The front axle beam of a 14 t transporter rocks ±4° about a lengthways pin. Please design that pin. Measure from the outer face of the rear chassis eye.

- Chassis eyes: bore 70 mm, from 0 to 38 and from 558 to 596 mm.
- Greased bronze bushes in the beam: bore 70 H7, from 38.3 to 108 and from 488 to 557.7 mm.
- A locking plate 8 mm thick lies on the front eye's outer face. Its straight edge is 28.5 mm from the pin's axis, and it must stop the pin from turning and from sliding out.
- Free space ahead ends at 680 mm.

The beam puts 75 kN on the pin, shared by both bushes. Lengthways thrust goes through the bushes' flanges, not the pin. It works outdoors in wet and grit, and goes in from the front, through a service opening 300 mm wide in the wall there. 12 a year.

Slow rocking under load in grit asks for a hard, smooth surface on a tough core. The pin is 42CrMo4, turned, then induction-hardened and ground.

Its diameter is 69.94 mm, a running fit in the 70 mm bushes. Each end carries 37.5 kN, and from the eye's middle to the bush's middle is 54 mm. That gives 37,500 x 54 / 33,600 = 60 MPa in bending. The bushes see 37,500 / (70 x 69.7) = 7.7 MPa.

The pin is 612 mm long. It ends flush with the rear eye and stands 16 mm out of the front one, 8 for the locking plate and 8 to hold against it.

One milled slot, 9 mm wide with its floor 28 mm from the axis, takes the plate with 0.5 mm of play. Its flat floor stops rotation and its sides stop sliding. About 7.5 mm of full pin remains beyond it.

Chamfers of 2 mm lead the pin through four bores in line.

CAD program (FreeCAD, mm):

```python
"""Rocker pin."""

import FreeCAD as App
import Part
from FreeCAD import Vector

WALL_T = 10
BAY = 260  # from the beam's middle to the inner face of each chassis eye
PLAY = 0.06
PIN_D = 70
COLLAR_L = 28
KEEPER = (110, 36, 8)
KEEPER_BITE = 7
KEEPER_PLAY = 0.5
PIN_L = 2 * (BAY + WALL_T + COLLAR_L) + 2 * KEEPER[2]
LEAD_IN = 2


def half_section(outside):
    """The face in XZ that is revolved about Z."""
    points = [(0, outside[0][1]), *outside, (0, outside[-1][1])]
    points.append(points[0])
    return Part.Face(Part.makePolygon([Vector(r, 0, z) for r, z in points]))


def block(x0, x1, y0, y1, z0, z1):
    return Part.makeBox(x1 - x0, y1 - y0, z1 - z0, Vector(x0, y0, z0))


PIN_R = (PIN_D - PLAY) / 2
ROCKER_PIN = [
    (PIN_R - LEAD_IN, 0),
    (PIN_R, LEAD_IN),
    (PIN_R, PIN_L - LEAD_IN),
    (PIN_R - LEAD_IN, PIN_L),
]
KEEPER_Z = PIN_L - 2 * KEEPER[2]

pin = half_section(ROCKER_PIN).revolve(Vector(0, 0, 0), Vector(0, 0, 1), 360)
slot = block(-PIN_D, PIN_D, PIN_D / 2 - KEEPER_BITE, PIN_D, KEEPER_Z - KEEPER_PLAY, KEEPER_Z + KEEPER[2] + KEEPER_PLAY)

result = pin.cut(slot)
Part.show(result)
```
